At each upper corner of a metal shed, an eave beam's open channel meets a box tube at a right angle, and this piece joins them. From the corner of the wall backs, the channel runs along x and is 18.4 mm wide inside (y = 0.8 to 19.2), with its inner lip cut away up to x = 41. The tube runs along y from y = 20.5 and is 37.6 x 17.6 mm inside, starting at x = 1.2. Both share one mid-height, where 4.2 mm tapping screws come through the walls, one along y at x = 27.5 and one along x at y = 50. Wind on the gable wall pushes the tube's end along x with about 400 N. The place is outdoors but covered, from -20 to +50 °C. Each shed has four such corners, two of each hand, so 40,000 are needed a year.

Two hands of corner would mean two moulds, unless the piece is the same above and below its mid-plane. It is, so one moulding of glass-filled polypropylene, turned over, serves all four corners.

It is an elbow with legs reaching 80 mm from the corner. One is 18.1 mm wide and lies in the channel; the other is 37.3 mm wide and plugs 59 mm into the tube, each with 0.3 mm of play. The height is 16.4 mm, so it slides in even with tube tolerance.

Pockets from both faces leave 2.5 mm walls and a 2.5 mm web, an H-section that cools evenly. The outside has 1.5° of draft each way from the parting plane.

The 400 N acts about 31 mm out on the tube leg: 12,400 N·mm over some 1,600 mm³ is under 10 MPa. The channel leg is narrower and worse off. Its screw takes the 400 N at the channel's wall, y = 0.8, so the lever is 49 mm, and these 19,600 N·mm are held between the screw at x = 27.5 and the leg's end, 52.5 mm apart, with 373 N at each. At the elbow, 41.5 mm from the end, that makes 15,500 N·mm over some 590 mm³, or 26 MPa. Plain polypropylene yields at about 30 MPa at room temperature but at only about 20 MPa at +50 °C, so a leg of it could give way in a gale on a hot day. The piece is therefore moulded in polypropylene with 30% chemically coupled glass fibre, which bears over 40 MPa at +50 °C, and the mould allows for its smaller shrinkage. Each screw has an 8.6 mm boss with a 13 mm deep hole, tapering from 3.5 to 3.2 mm and cored by a slide.

The part in CadQuery (millimetres):

```python
"""Corner connector. An H-section elbow: one leg lies in the eave beam's channel, the other plugs into the tube.

Moulded in polypropylene with 30% coupled glass fibre; the plain grade is too weak at +50 °C.
"""

import cadquery as cq

FRAME = 0.8
HALF_WIDTH, HALF_DEPTH = 1425, 1125
PITCH = 107.5
LONG_WALL, SIDE_WALL = 13, 10  # troughs each side of the middle one
RAIL = 20
TUBE_W = 40
TUBE_WALL = 1.2
PLUG_LEG, PLUG_H, MOULD_WALL = 80, 16.4, 2.5
OUT = (0, -1, 0)
WEST = (-1, 0, 0)

PLUG_SCREWS = [((HALF_WIDTH - LONG_WALL * PITCH, FRAME, 0), OUT),
               ((TUBE_WALL, HALF_DEPTH - SIDE_WALL * PITCH, 0), WEST)]
PLUG_PILOT = (3.2, 3.5, 13)  # at its floor, at its mouth, deep


def rounded(points, radius):
    """A polygon with all its corners rounded."""
    return cq.Sketch().polygon(points + points[:1]).vertices().fillet(radius)


x, y = TUBE_W - TUBE_WALL - 0.3, RAIL - FRAME - 0.3
outline = [(TUBE_WALL, FRAME), (PLUG_LEG, FRAME), (PLUG_LEG, y), (x, y), (x, PLUG_LEG), (TUBE_WALL, PLUG_LEG)]

# The pockets lie inside the mould wall, parted by a rib across each leg
left, front = TUBE_WALL + MOULD_WALL, FRAME + MOULD_WALL
right, back = x - MOULD_WALL, y - MOULD_WALL
end = PLUG_LEG - MOULD_WALL
rib_x, rib_y, half_rib = PLUG_LEG * 2 / 3, y + 10, 1.5 / 2
pockets = [
    [(left, front), (rib_x - half_rib, front), (rib_x - half_rib, back),
     (right, back), (right, rib_y - half_rib), (left, rib_y - half_rib)],
    [(rib_x + half_rib, front), (end, front), (end, back), (rib_x + half_rib, back)],
    [(left, rib_y + half_rib), (right, rib_y + half_rib), (right, end), (left, end)],
]

part = cq.Workplane("XY").placeSketch(rounded(outline, 1.5)).extrude(PLUG_H / 2, taper=1.5)
for pocket in pockets:
    part = part.cut(
        cq.Workplane("XY", origin=(0, 0, PLUG_H / 2))
        .placeSketch(rounded(pocket, 1))
        .extrude(-(PLUG_H - MOULD_WALL) / 2, taper=1)
    )
part = (
    part.edges(cq.selectors.BoxSelector((0, 0, 1), (PLUG_LEG, PLUG_LEG, MOULD_WALL)))
    .fillet(0.7)
    .mirror("XY", union=True)
)

floor, mouth, depth = PLUG_PILOT
for point, way in PLUG_SCREWS:
    boss = (
        cq.Workplane(cq.Plane(origin=point, normal=way))
        .workplane(offset=-depth - 3)
        .circle(4.3)
        .extrude(depth + 2)
    )
    pilot = cq.Solid.makeCone(mouth / 2, floor / 2, depth, cq.Vector(*point), cq.Vector(*way) * -1)
    part = part.union(boss).cut(cq.Workplane(obj=pilot))

result = part
```
